The stay that holds up a jib's boom is a tube with a threaded rod end at each end. This piece joins the tube to the rod end. The datum is the tube's square-cut end.

- Tube: 33.7 mm outside, 4 mm wall, structural steel. The piece is welded to it.
- Rod end: M20, class 8.8, entering from outside by at least 30 mm. A thin M20 nut, 30 mm across flats, locks against the piece's outer face.
- Load: 27 kN pull, rising and falling with every sheet lifted.
- Thread and tube must share one axis.
- Painted with the tube; indoors.
- 240 a year, two for each stay.

The pull has to pass from a thread inside to a tube wall outside, so I turn a plug with a head and a spigot, in S355 to weld well with the tube.

The head is 33.7 mm across, flush with the tube, and 20 mm long. Round the thread it has 578 mm² of steel, or 47 MPa under 27 kN. The tube itself sees 72 MPa, so the plug isn't the weak link. The spigot is 25.2 mm in a 25.7 mm bore and 14 mm long. It centres the plug for welding.

The head's edge at the tube has a 3 mm by 45° chamfer, which is the weld's groove. With a square shoulder against the tube's square end, a weld laid on the flush seam might reach only half-way through the 4 mm wall. A 2 mm ring of weld has 199 mm² and would see 136 MPa, with a notch at its root that every lift works on. The chamfer leaves 1 mm of the tube's wall standing on the shoulder. The weld must fill the groove and fuse through to the spigot all round; it then has the tube's full section and sees the same 72 MPa.

The M20 thread runs right through, 34 mm in all, so the rod end's 30 mm are fully used. It is cut after welding, which keeps heat and spatter out of it. A 1 mm chamfer leads the spigot in, and another on the head leaves a 31.7 mm face for the nut.

CAD program (CadQuery, mm):

```python
"""Stay plug."""

import cadquery as cq

STAY_D = 33.7
STAY_THREAD = 20
PLUG_HEAD, PLUG_SPIGOT_D, PLUG_SPIGOT_L = 20, 25.2, 14
PLUG_GROOVE = 3  # for the weld; 1 mm of the tube's wall still stands on the shoulder
EDGE = 0.5

head = (
    cq.Workplane("XY")
    .circle(STAY_D / 2)
    .extrude(-PLUG_HEAD)
    .faces("<Z")
    .edges()
    .chamfer(2 * EDGE)
    .faces(">Z")
    .edges()
    .chamfer(PLUG_GROOVE)
)

spigot = (
    cq.Workplane("XY")
    .circle(PLUG_SPIGOT_D / 2)
    .extrude(PLUG_SPIGOT_L)
    .faces(">Z")
    .edges()
    .chamfer(2 * EDGE)
)

plug = head.union(spigot).faces(">Z").workplane().hole(STAY_THREAD)

result = plug
```
